- Floor plate of a 15.3 kg benchtop centrifuge. Origin on the centre of its underside, y to the back, mm.
- Fits inside a drum of 407 bore.
- M4: pillars at radius 189 on the diagonals; feet at radius 170, at -65°, 30°, 115°, 210°.
- M6 motor mounts: radius 120, at 60°, 180°, 300°.
- Supply: M3 at (110, ±75). Fan, 80 square: centre (-100, 80), screw pitch 71.5. Fuse holder, 12 across: (105, -150). Switch standoffs, 4.2: (-139.1, 0.7), (-149.4, -21.5). Earth studs, 4: (50, 150), (-85, -120).
- Mains inlet: upright, flange against y = 196, centre 25 up, body 46.8 x 27.3, M3 at x ±29.
- Fitters reach a plug and an earth stud through the front; a hatch, M3 at x -69 and 19, y -135 and -180, covers the opening.
- Air enters under the fan and leaves under the motor.
- People lift the machine by this plate.
- 3,000 a year.

Nearly everything here is a hole at a given place, so a laser-cut disc with one bend does the job. Galvanised sheet needs no paint, and the earth terminals bear on bare metal.

The disc is 406 mm across, which leaves 0.5 mm inside the drum. At 2.66 mm thick, it gives the tapped M3 holes for inlet and hatch about five turns of thread, so they need no nuts.

The inlet's tab is 72 mm wide and bent up from the disc itself. A relief of 3 mm on each side keeps the bend from tearing, and the inlet's cut-out starts about 6 mm above the bend, where the sheet stays flat.

Nine slots of 60 x 4 mm feed the fan, about 2,100 mm² in all. Twenty radial ones of 44 x 4 mm let the air out, about 3,450 mm², so the outlet doesn't throttle the fan. At 4 mm they keep fingers out.

The front opening is 74 mm wide and runs out to the rim. Rim and vents are brushed to a 0.3 mm break, since hands lift there. Fitters put a hand through the opening, and a break on the underside alone would leave its upper edge as sharp as the laser cuts it. So the opening has the same 0.3 mm break, above and below.

The model, in CadQuery:

```python
"""Base."""

from math import cos, radians, sin

import cadquery as cq

EDGE_BREAK = 0.3
CLEAR_M3, CLEAR_M4, CLEAR_M5, CLEAR_M6 = 3.4, 4.5, 5.5, 6.6
FOOT_H = 27
FOOT_R, FOOT_ANGLES = 170, (-65, 30, 115, 210)
BASE_R, BASE_T, BASE_Z0 = 203, 2.66, FOOT_H
PILLAR_R = 189
TAB_Y, TAB_W, TAB_Z1, INLET_W, INLET_H, INLET_Z, INLET_PITCH = 196, 72, 72, 47, 27.5, 52, 58  # IEC 60320 C14 with a screw flange
SUPPLY_X = 110
SUPPLY_PITCH = 150
FUSE = (105, -150)
FUSE_D = 12
FAN = (-100, 80)
FAN_PITCH = 71.5
HATCH_X = -25
HATCH_W = 74
HATCH_Y = -135
HATCH_LAP = 14
STUD_HOLE = 4
BASE_EARTHS = [(50, 150), (-85, -120)]
MOUNT_R = 120
CRADLE_ARM = (68, 24)
SWAY = 1.2
STANDOFF_D = 4.2
STANDOFF_L = 16
SWITCH_HOLES = [(-0.7, -3.4), (21.5, -13.7)]
PIP_OUT = 2.5
SWAY_SWITCH = cq.Location((-MOUNT_R - CRADLE_ARM[1] / 2 - SWAY - PIP_OUT, 0, BASE_Z0 + STANDOFF_L), (0, 0, -90))


def polar(r, angle):
    return r * cos(radians(angle)), r * sin(radians(angle))


def circle_of(r, count, start=0):
    return [polar(r, start + k * 360 / count) for k in range(count)]


FEET, PILLARS, MOUNTS = [polar(FOOT_R, angle) for angle in FOOT_ANGLES], circle_of(PILLAR_R, 4, 45), circle_of(MOUNT_R, 3, 60)
SUPPLY_SCREWS = [(SUPPLY_X, s * SUPPLY_PITCH / 2) for s in (-1, 1)]
STANDOFFS = [(SWAY_SWITCH * cq.Location((*hole, 0))).toTuple()[0][:2] for hole in SWITCH_HOLES]
FAN_SCREWS = [(FAN[0] + u * FAN_PITCH / 2, FAN[1] + v * FAN_PITCH / 2) for u in (-1, 1) for v in (-1, 1)]
HATCH_SCREWS = [(HATCH_X + s * (HATCH_W + HATCH_LAP) / 2, HATCH_Y - y) for s in (-1, 1) for y in (0, 45)]
INLET_SCREWS = [(s * INLET_PITCH / 2, 0) for s in (-1, 1)]

bend_y = TAB_Y - 2 * BASE_T

# the fan draws air in here
fan_vents = cq.Workplane("XY", origin=(*FAN, 0)).rarray(1, 8, 1, 9).slot2D(60, 4).extrude(BASE_T)
# and it leaves under the motor
motor_vents = cq.Workplane("XY").polarArray(50, 0, 360, 20).slot2D(44, 4).extrude(BASE_T)

hatch = (
    cq.Workplane("XY")
    .center(HATCH_X, HATCH_Y - BASE_R / 2)
    .rect(HATCH_W, BASE_R)
    .extrude(BASE_T)
    .edges("|Z")
    .fillet(6)
)

base = (
    cq.Workplane("XY")
    .circle(BASE_R)
    .extrude(BASE_T)
    .cut(hatch)
    .faces(">Z")
    .edges("%LINE")
    .chamfer(EDGE_BREAK)  # the opening's upper edge, round its corners too, where fitters reach through
    .cut(fan_vents)
    .cut(motor_vents)
    .faces("<Z")
    .edges()
    .chamfer(EDGE_BREAK)  # the rim and the vents, where hands lift it, and the opening's lower edge
)

notch = cq.Workplane("XY").center(0, bend_y - 2 + 20 / 2).rect(TAB_W + 6, 20).extrude(BASE_T)
base = base.cut(notch)

for spots, d in ((PILLARS + FEET, CLEAR_M4), (MOUNTS, CLEAR_M6), (SUPPLY_SCREWS, CLEAR_M3), (STANDOFFS, STANDOFF_D), (BASE_EARTHS, STUD_HOLE),
                 (FAN_SCREWS, CLEAR_M5), ([FUSE], FUSE_D + 0.5), (HATCH_SCREWS, 3)):
    base = base.cut(cq.Workplane("XY").pushPoints(spots).circle(d / 2).extrude(BASE_T))

# the inlet's tab
tab = (
    cq.Workplane("YZ")
    .moveTo(bend_y - 4, 0)
    .lineTo(bend_y, 0)
    .tangentArcPoint((TAB_Y, 2 * BASE_T), relative=False)
    .lineTo(TAB_Y, TAB_Z1 - BASE_Z0)
    .lineTo(TAB_Y - BASE_T, TAB_Z1 - BASE_Z0)
    .lineTo(TAB_Y - BASE_T, 2 * BASE_T)
    .tangentArcPoint((bend_y, BASE_T), relative=False)
    .lineTo(bend_y - 4, BASE_T)
    .close()
    .extrude(TAB_W / 2, both=True)
)
inlet = (
    cq.Workplane("XZ", origin=(0, TAB_Y, INLET_Z - BASE_Z0))
    .rect(INLET_W, INLET_H)
    .pushPoints(INLET_SCREWS)
    .circle(3 / 2)
    .extrude(BASE_T)
)

result = base.union(tab).cut(inlet)
```
